- Takes torque from a chain wheel to a track's drive wheel. Positions run along the shaft from the drive hub's free end.
- 0 to 69: drive hub. 69 to 85 and 155 to 171: bearings 30 × 62 × 16, inner rings tight on the shaft. 171 to 175: loose spacer. 175 to 235: chain wheel hub.
- Both hubs have 30 mm bores with keyways for 8 × 7 keys, in line.
- Each hub is drawn up against the bearings by an M12 screw and a large washer at its end.
- Torque: 168 N m, peak 336, in both directions.
- Peak pulls: chain 5.8 kN at 180.5, track 3.5 kN at 67.
- 100 a year.

Peak torque sizes it at the key seats. A 30 mm shaft with a seat 8 wide and 4 deep has a torsional modulus of about 4,940 mm³, so 336 N m gives 68 MPa. C45 bears that, and the keys' pressure too. The key seats are 63 and 56 mm long, nearly the full hubs. At peak torque their flanks see 336,000 / (15 × 55 × 3) = 136 MPa and 156 MPa.

Between the bearings a 36 mm collar, 70 long, gives each inner ring a shoulder. The bearing seats are ground to 30.01 mm for a tight fit, and the hub seats to 29.98 mm so that the hubs slide on.

The shaft is 234 mm long, 0.5 mm short of the hubs at each end, so the washers clamp the hubs and not the shaft. Each end has an M12 thread 26 mm deep. Both key seats face the same way.

The part in CadQuery (millimetres):

```python
"""Drive shaft, along z from its end in the drive hub, which lies at 0.5 in the brief. Names in _Y count from the machine's middle, where the brief's 0 is 463."""

import cadquery as cq

TAP_DRILL = {3: 2.5, 4: 3.3, 5: 4.2, 6: 5, 8: 6.8, 10: 8.5, 12: 10.2, 16: 14}
SHAFT_D = 30
KEY_W = 8
KEY_SEAT = 4
SHAFT_GROUND_D = SHAFT_D - 0.02
SHAFT_SEAT_D = SHAFT_D + 0.01
WHEEL_KEY_L, CHAIN_KEY_L, END_BOLT_DEPTH, END_DRILL_DEPTH = 63, 56, 26, 33  # 68 and 78 MPa on their flanks at the rated torque
SHAFT_BEARING_W = 16
SHAFT_BEARING_Y = (532, 618)  # one lies under the track and one beside the chain
SHAFT_COLLAR_D = 36
SHAFT_SPACER_L = 4
CHAIN_WHEEL_L = 60
CHAIN_HUB_Y = SHAFT_BEARING_Y[1] + SHAFT_BEARING_W + SHAFT_SPACER_L
HUB_L = WHEEL_KEY_L + 6
STACK_Y = (SHAFT_BEARING_Y[0] - HUB_L, CHAIN_HUB_Y + CHAIN_WHEEL_L)
SHAFT_Y, SHAFT_L = STACK_Y[0] + 0.5, STACK_Y[1] - STACK_Y[0] - 1
SHAFT_KEYS = ((STACK_Y[0] + HUB_L / 2 - SHAFT_Y, WHEEL_KEY_L), (STACK_Y[1] - CHAIN_WHEEL_L / 2 - SHAFT_Y, CHAIN_KEY_L))


def tapped(size, thread, depth):
    d = TAP_DRILL[size]
    return (
        cq.Workplane("XZ")
        .polyline([(0, 0), (size / 2, 0), (size / 2, thread), (d / 2, thread), (d / 2, depth), (0, depth + 0.3 * d)])
        .close()
        .revolve(360, (0, 0, 0), (0, 1, 0))
    )


SHAFT_SEATS = [(y - SHAFT_Y, y - SHAFT_Y + SHAFT_BEARING_W) for y in SHAFT_BEARING_Y]

shaft = cq.Workplane("XY").circle(SHAFT_GROUND_D / 2).extrude(SHAFT_L).edges("%CIRCLE").chamfer(1)
for d, start, end in ((SHAFT_SEAT_D, SHAFT_SEATS[0][0], SHAFT_SEATS[1][1]), (SHAFT_COLLAR_D, SHAFT_SEATS[0][1], SHAFT_SEATS[1][0])):
    shaft = shaft.union(cq.Workplane("XY", origin=(0, 0, start)).circle(d / 2).extrude(end - start))

for z, length in SHAFT_KEYS:
    shaft = shaft.cut(
        cq.Workplane("YZ", origin=(SHAFT_D / 2 - KEY_SEAT, 0, z)).slot2D(length, KEY_W, 90).extrude(KEY_SEAT)
    )

end_hole = tapped(12, END_BOLT_DEPTH, END_DRILL_DEPTH)
shaft = shaft.cut(end_hole).cut(end_hole.mirror("XY").translate((0, 0, SHAFT_L)))

result = shaft
```
